Under the lid of a pool robot, this part carries a rocking latch lever and its return spring. Measured from the lever's pivot axis, which runs across the robot, the lid offers two 6.6 mm posts with pilot holes for 2.9 mm screws at x ±46, 26 mm to the rear, their feet 8.5 mm up. A 3 mm pin turns in 3.3 mm holes in the lever's cheeks, whose inner faces are at x ±26.2, and must sit fast in this part. The spring, 8 mm outside and 6.6 inside, stands upright 24 mm to the rear; it is 14 mm long as fitted, pushes with about 6 N and bears on the lever 22.5 mm above the pivot. The lever may swing 5.5°, which presses the spring down, and this part must stop it at both ends; at rest its tab's rear face is 6 mm in front of the pivot, 21 to 23 mm below it. It works wet, and 60,000 are needed yearly.

A pin held by press fit and a lever that knocks against its stops suggest acetal, which is tough, slippery and indifferent to water. One moulding does it all. A plate 102 × 20 × 2.5 mm lies against the lid's two posts, with a 5.5 mm deep rib under its rear edge to stiffen it against the spring.

Two arms, 3.4 mm thick, reach forward to the pivot just inside the lever's cheeks, with about 0.5 mm free. Their holes are 2.96 mm, so the 3 mm pin grips here and turns in the lever. The arms run on down to 23 mm below the pivot, where their toes meet the tab and set the rest position.

The spring stands round a 6.0 mm peg, which also stops the other end of the swing. Pressing shortens the spring by 24 × sin 5.5° = 2.3 mm to 11.7. The lever's spring seat tips as it comes down, and over the peg's rear edge, 26.8 mm behind the pivot, it ends 22.5 / cos 5.5° − 26.8 × tan 5.5° − 8.5 = 11.5 mm above the plate. So I end the peg at 11.45 mm, where the seat lands on it.

CAD program (CadQuery, mm):

```python
"""Latch body, built where it stands in the robot: x across, the rear toward +y, z up. The lever's pivot axis is at y = -112, z = 225."""

import cadquery as cq

WALL = 2.5  # of the mouldings, where no other is named
DRAFT = 1
SMALL_CLEAR = 3.3
LATCH_Y = -112
LATCH_Z = 225
LATCH_PIN = 3
TAB_Y = -120
LATCH_SCREW = (46, -86)
LATCH_FLOOR = 231
SPRING_Y = -88
SPRING_D = 8
SPRING_WIRE = 0.7
SPRING_FITTED = 14

x, y = LATCH_SCREW
body = (
    cq.Workplane("XY", origin=(0, y, LATCH_FLOOR))
    .rect(2 * x + 10, 20)
    .extrude(WALL)
    .edges("|Z")
    .fillet(5)
)
rib = (
    cq.Workplane("XY", origin=(0, y + 8.6, LATCH_FLOOR))
    .placeSketch(cq.Sketch().rect(2 * x - 8, 2.2).vertices().fillet(0.4))
    .extrude(-5.5, taper=DRAFT)
)
body = body.union(rib)

# arms to the pivot
arm = [
    (y - 2, LATCH_FLOOR + 1),
    (-100, LATCH_FLOOR + 1),
    (LATCH_Y - 2, LATCH_Z + 3.6),
    (LATCH_Y - 4, LATCH_Z),
    (TAB_Y + 2.08, 204),
    (TAB_Y + 2.1, 202),
    (LATCH_Y - 2.5, 202),
    (LATCH_Y + 4, LATCH_Z - 3),
    (y - 10, LATCH_FLOOR - 4),
]
blade = (
    cq.Workplane("XY", origin=(24, y, LATCH_FLOOR + 1))
    .rect(3.4, 80)
    .extrude(200 - (LATCH_FLOOR + 1), taper=0.5)
)
right_arm = cq.Workplane("YZ", origin=(20, 0, 0)).polyline(arm).close().extrude(8).intersect(blade)
body = body.union(right_arm).union(right_arm.mirror("YZ"))

spring_peg = (
    cq.Workplane("XY", origin=(0, SPRING_Y, LATCH_FLOOR + WALL))
    .circle((SPRING_D - 2 * SPRING_WIRE - 0.6) / 2)
    .extrude(SPRING_FITTED - 2.55, taper=DRAFT)
)
peg_core = (
    cq.Workplane("XY", origin=(0, SPRING_Y, LATCH_FLOOR))
    .circle(2.8 / 2)
    .extrude(9, taper=DRAFT)
)
screw_holes = (
    cq.Workplane("XY", origin=(0, 0, LATCH_FLOOR - 1))
    .pushPoints([(-x, y), (x, y)])
    .circle(SMALL_CLEAR / 2)
    .extrude(5)
)
pivot = (
    cq.Workplane("YZ")
    .center(LATCH_Y, LATCH_Z)
    .circle((LATCH_PIN - 0.04) / 2)
    .extrude(40, both=True)
)
body = body.union(spring_peg).cut(peg_core).cut(screw_holes).cut(pivot)

result = body
```
